Each end of an open HTD 8M belt, 30 mm wide, is fixed to the moving slide of a linear axis. You have the lower half of that joint, which holds the belt by its teeth. A clamp comes down over it.

Take the slide's top as zero. The belt's flat side between the teeth should lie at 8 mm, with the teeth down; they are 3.3 mm high and 4.9 mm wide. The slide has four M4 threads, ±14 mm along and ±21.5 mm across. The clamp's feet come down beside the belt, 32.6 mm apart, and stand on your part at 4 mm. Everything is put in through a 56 mm wide opening. The belt pulls up to 784 N, rising and falling with each move. We need 400 a year.

Six teeth share the pull, which makes 784 / 6 = 131 N each, or about 1.3 MPa on a tooth's side. At 8 mm pitch the plate is then 48 mm long.

In section it is a low step. The middle is 32 mm wide and 8 mm high, to carry the belt. On each side a foot 4 mm thick takes the clamp and the screws, out to 54 mm, so the plate still drops through the opening.

The grooves are 5.2 mm wide and 3.6 mm deep. That leaves 0.3 mm under the tooth tips, so the belt rests on the flats between the teeth. Their mouths flare to 6.4 mm for the rounded roots of the teeth.

It is milled from 6061-T6, with feet, grooves and 4.5 mm holes all cut from above, then faced to thickness.

CAD program (CadQuery, mm):

```python
"""Tooth plate."""

import math
import cadquery as cq

CLEAR = {3: 3.4, 4: 4.5, 5: 5.5, 6: 6.6}

MAIN_PITCH = 8
MAIN_W = 30
SLIDE_W = 54
GRIP_TEETH = 6
GRIP_T = 8
GRIP_FOOT = 4
GRIP_W = MAIN_W + 2
GRIP_SCREW = (14, 21.5)
GRIP_L = GRIP_TEETH * MAIN_PITCH
GRIP_GROOVE_W, GRIP_GROOVE_DEEP, GRIP_GROOVE_R, GRIP_MOUTH, GRIP_FLARE = 5.2, 3.6, 2.5, 6.4, 30  # for HTD 8M teeth, flared for their roots

GRIP_XS = [MAIN_PITCH * (k - (GRIP_TEETH - 1) / 2) for k in range(GRIP_TEETH)]
GRIP_FLARE_DEEP = (GRIP_MOUTH - GRIP_GROOVE_W) / 2 / math.tan(math.radians(GRIP_FLARE))

half_w = GRIP_GROOVE_W / 2
floor = GRIP_T - GRIP_GROOVE_DEEP
groove = (
    cq.Workplane("XZ")
    .moveTo(GRIP_GROOVE_R - half_w, floor)
    .lineTo(half_w - GRIP_GROOVE_R, floor)
    .tangentArcPoint((half_w, floor + GRIP_GROOVE_R), relative=False)
    .lineTo(half_w, GRIP_T - GRIP_FLARE_DEEP)
    .lineTo(GRIP_MOUTH / 2, GRIP_T)
    .lineTo(-GRIP_MOUTH / 2, GRIP_T)
    .lineTo(-half_w, GRIP_T - GRIP_FLARE_DEEP)
    .lineTo(-half_w, floor + GRIP_GROOVE_R)
    .tangentArcPoint((GRIP_GROOVE_R - half_w, floor), relative=False)
    .close()
    .extrude(GRIP_W / 2, both=True)
)

plate = (
    cq.Workplane("XY")
    .box(GRIP_L, SLIDE_W, GRIP_FOOT, centered=(True, True, False))
    .union(cq.Workplane("XY").box(GRIP_L, GRIP_W, GRIP_T, centered=(True, True, False)))
)
for x in GRIP_XS:  # grooves for the HTD 8M teeth
    plate = plate.cut(groove.translate((x, 0, 0)))
plate = (
    plate.faces("<Z")
    .workplane(origin=(0, 0, 0))
    .rarray(2 * GRIP_SCREW[0], 2 * GRIP_SCREW[1], 2, 2)
    .hole(CLEAR[4])
)

result = plate
```
